In an oil-sealed vacuum pump, gas leaves two 8 mm valve ports under shallow oil and throws droplets up toward the tank's exhaust hole; this part must catch them and still let up to 2.06 L/s of gas past. It mounts on the core's flat top by two M4 threads 40 mm apart along the shaft, and from the midpoint between them the ports lie 42 mm across and 22 mm to either side, the 22 mm exhaust hole lies 48 mm across and 3 mm toward the rear, and the oil stands 3.5 mm deep. The room is 34 mm high and ends at the tank wall 73 mm across and at an inlet pipe 27.5 mm toward the front, in oil mist and water vapour at up to 80 °C; 3,000 are needed a year.

The part has to stand between the two ports and the exhaust hole without choking the gas. It is laser cut and bent into a Z, in 1 mm stainless 304 because damp gas and hot oil reach it.

The foot takes both screws. A wall then rises 13 mm across from them, and the roof runs on to 69 mm, past the ports and past the far edge of the exhaust hole at 59 mm. That leaves 4 mm to the tank wall.

The width is 53 mm. The ports span 2 x 22 + 8 = 52 mm, so each is just covered, and the inlet pipe is still 1 mm clear.

The roof's underside is 13 mm above the core, 9.5 mm above the oil. Three sides are open at that height, so the gas turns sideways and leaves while the droplets hit the sheet and fall back. The bends have a 1.5 mm inside radius.

The model, in build123d:

```python
"""Baffle."""

from build123d import *

CLEAR = {3: 3.4, 4: 4.5, 5: 5.5, 6: 6.6}
CENTRE_T = 26
BAFFLE_Z = 7
SHEET_T, SHEET_R = 1, 1.5
BAFFLE_L, BAFFLE_FOOT, BAFFLE_H, BAFFLE_ROOF, BAFFLE_EDGE = 53, 20, 14, 56, 7
BAFFLE_SPAN = CENTRE_T + 2 * BAFFLE_Z

wall, t = BAFFLE_FOOT - BAFFLE_EDGE, SHEET_T
with BuildPart() as baffle:
    with BuildSketch(Plane.XZ) as section:
        Polygon((-BAFFLE_EDGE, 0), (wall + t, 0), (wall + t, BAFFLE_H - t), (wall + BAFFLE_ROOF, BAFFLE_H - t), (wall + BAFFLE_ROOF, BAFFLE_H),
                (wall, BAFFLE_H), (wall, t), (-BAFFLE_EDGE, t), align=None)
        for x, y, r in ((wall, t, 0), (wall + t, BAFFLE_H - t, 0), (wall + t, 0, t), (wall, BAFFLE_H, t)):
            fillet(section.vertices().sort_by_distance((x, y))[0], SHEET_R + r)
    extrude(amount=BAFFLE_L / 2, both=True)
    with GridLocations(0, BAFFLE_SPAN, 1, 2):
        Hole(CLEAR[4] / 2)

result = baffle.part
```
